A safety scanner sits on the flat, upright steel end of a shop-floor transfer cart, where boots, dropped tools and drips reach it from above. Its body is 104 mm wide, stands 76 mm out from that face and is 96 mm high, and it looks out level through its upper 60 mm to the front and both sides; the deck's edge overhangs the face by 50 mm, 129 mm above the scanner. Design the guard that shields it from above without hiding its view, and that bears a person's foot, say 1 kN at the outer edge. Two go on each cart, 24 a year.

Side cheeks or a front lip would cut into the scanner's view, so the guard is only a flat roof that stands out from the steel face. It is 130 mm wide, 13 mm more than the scanner's body on each side.

It reaches out 90 mm, which covers the scanner's nose with 14 mm to spare. A reach of 70 mm is past the deck's edge too, but it leaves the last 6 mm of the nose bare, and a dropped tool, or a drip off the hood's own edge, can land there.

With 1 kN on the outer edge the root sees 90 N m. Mild steel of 9.53 mm has a section modulus of 1,970 mm³ there, so the stress is 46 MPa, which it bears easily, and the plate is thick enough to weld along its back edge. The two outer corners are rounded to 10 mm, because people brush past them. It is laser-cut and needs no bend.

The model, in build123d:

```python
"""Scanner hood."""

from build123d import *

SKIN = 9.53
HOOD_W = 130
HOOD_D = 90  # the scanner's nose stands out 76


def outline(points, rounds=None, plane=Plane.XY):
    """A polygon; rounds maps the number of a corner to its radius."""
    with BuildSketch(plane, mode=Mode.PRIVATE) as s:
        Polygon(*points, align=None)
        for k, r in (rounds or {}).items():
            fillet(s.vertices().sort_by_distance((*points[k], 0))[0], r)
    return s.sketch


with BuildPart() as p:
    extrude(outline([(0, -HOOD_W / 2), (HOOD_D, -HOOD_W / 2), (HOOD_D, HOOD_W / 2), (0, HOOD_W / 2)], {1: 10, 2: 10}), amount=SKIN / 2, both=True)

result = p.part
```
